One of two pistons that lift and lower a shared yoke in a small gripper. Datum: the cylinder floor, on the axis, z up.

- Cylinder 20 mm; air enters through the floor, 7.5 mm off the axis.
- Stroke 4 mm, from the floor up to a bush face at z 10.
- Bush bore about 5.98 after pressing; above it a 6 × 1.5 O-ring in an 8.4 mm gland. The rod is pushed through both from below.
- Yoke underside at z 21.5 when down, with a keyway 4.2 wide and 1.2 deep. An M2.5 screw comes down through it and reaches 3.7 mm into the rod; it is tightened from above only.
- Piston seal: O-ring 16.5 × 2.
- At 7 bar: 220 N up, 200 N down.
- The rod's upper end works in open workshop air.
- 400 a year.

With stop faces at z 0 and z 10 and a 4 mm stroke, the crown must lie at z 6. I split that into a 5 mm piston and a pad 10 mm across and 1 mm high. The pad keeps the underside open to the air inlet.

Piston and rod are one piece, turned from stainless 303. It cuts freely and needs no plating where the rod meets open air. The rim is 19.8 mm, and the groove, 16.6 mm across and 2.65 wide, squeezes the ring by 15 %.

The rod is 5.95 mm and ends at z 22.7, on the keyway's floor. Two flats 4.1 mm apart stop it turning while the screw is tightened. They are cut on a neck of 5.4 mm beyond a 30° cone, so their edges pass the O-ring without cutting it. The M2.5 thread is 5 mm deep; a pull of 200 N puts about 59 MPa in the screw.

The part in build123d (millimetres):

```python
"""Piston. Piston and rod in one. Origin: middle of the stop pad."""

from math import radians, tan
from build123d import *

SEAM_Z = 14
LEAD = 0.3  # lead-in of holes and shafts
DRILL_POINT = 118
PITCH = {2.5: 0.45, 3: 0.5, 4: 0.7, 5: 0.8}  # ISO 261 coarse threads
TAP_ROOM = {2.5: 1, 3: 1, 4: 1.2, 5: 1.5}  # core hole beyond the thread
BORE_LEAD_ANGLE = 30
PISTON_D, PISTON_H = 19.8, 5
PAD_D, PAD_H = 10, 1  # keeps the piston's face open to the air
STEM_D, STEM_PLAY, STEM_M, STEM_THREAD = 6, 0.05, 2.5, 5
TENON_D, TENON_AF, TENON_H, TENON_LEAD = 5.4, 4.1, 1.5, 0.2  # the rod's end: necked, so that its two flats pass the seal
RING_GROOVE_D, RING_GROOVE_W = 16.6, 2.65
STEM_LEAD = (STEM_D - STEM_PLAY - TENON_D) / 2 / tan(radians(BORE_LEAD_ANGLE))
YOKE_Z = 35.5
KEYWAY_DEPTH = 1.2
PISTON_L = YOKE_Z + KEYWAY_DEPTH - SEAM_Z
SIDES = (-1, 1)
ON = (Align.CENTER, Align.CENTER, Align.MIN)
UNDER = (Align.CENTER, Align.CENTER, Align.MAX)
UP = (0, 0, 1)


def facing(way, point):
    """A place whose z axis points that way."""
    return Plane(origin=point, z_dir=way).location


def mouths(way, points):
    """Places for holes in a face that looks that way."""
    return Locations(*[facing(way, point) for point in points])


def point_length(d):
    return d / 2 / tan(radians(DRILL_POINT / 2))


def flat_hole(d, depth, lead=0):
    Cylinder(d / 2, depth, align=UNDER, mode=Mode.SUBTRACT)
    if lead:
        Cone(d / 2, d / 2 + lead, lead, align=UNDER, mode=Mode.SUBTRACT)


def drilled_hole(d, depth):
    flat_hole(d, depth)
    with Locations((0, 0, -depth)):
        Cone(0, d / 2, point_length(d), align=UNDER, mode=Mode.SUBTRACT)


def tapped_hole(m, depth, lead=0):
    drilled_hole(m - PITCH[m], depth + TAP_ROOM[m])
    flat_hole(m, depth, lead)


rim, root, stem, crown = PISTON_D / 2, RING_GROOVE_D / 2, (STEM_D - STEM_PLAY) / 2, PAD_H + PISTON_H
groove, neck = PAD_H + (PISTON_H - RING_GROOVE_W) / 2, PISTON_L - TENON_H
with BuildPart() as piston:
    with BuildSketch(Plane.XZ):
        Polygon(
            (0, 0), (PAD_D / 2, 0), (PAD_D / 2, PAD_H), (rim - LEAD, PAD_H), (rim, PAD_H + LEAD),
            (rim, groove), (root, groove), (root, groove + RING_GROOVE_W), (rim, groove + RING_GROOVE_W),
            (rim, crown - LEAD), (rim - LEAD, crown), (stem, crown), (stem, neck - STEM_LEAD), (TENON_D / 2, neck),
            (TENON_D / 2, PISTON_L - TENON_LEAD), (TENON_D / 2 - TENON_LEAD, PISTON_L), (0, PISTON_L), align=None)
    revolve(axis=Axis.Z)
    with mouths(UP, [(0, 0, PISTON_L)]):
        tapped_hole(STEM_M, STEM_THREAD)
    # Two flats key the rod into the yoke
    with Locations(*[(0, s * (TENON_AF + STEM_D) / 2, neck) for s in SIDES]):
        Box(STEM_D, STEM_D, TENON_H, align=ON, mode=Mode.SUBTRACT)

result = piston.part
```
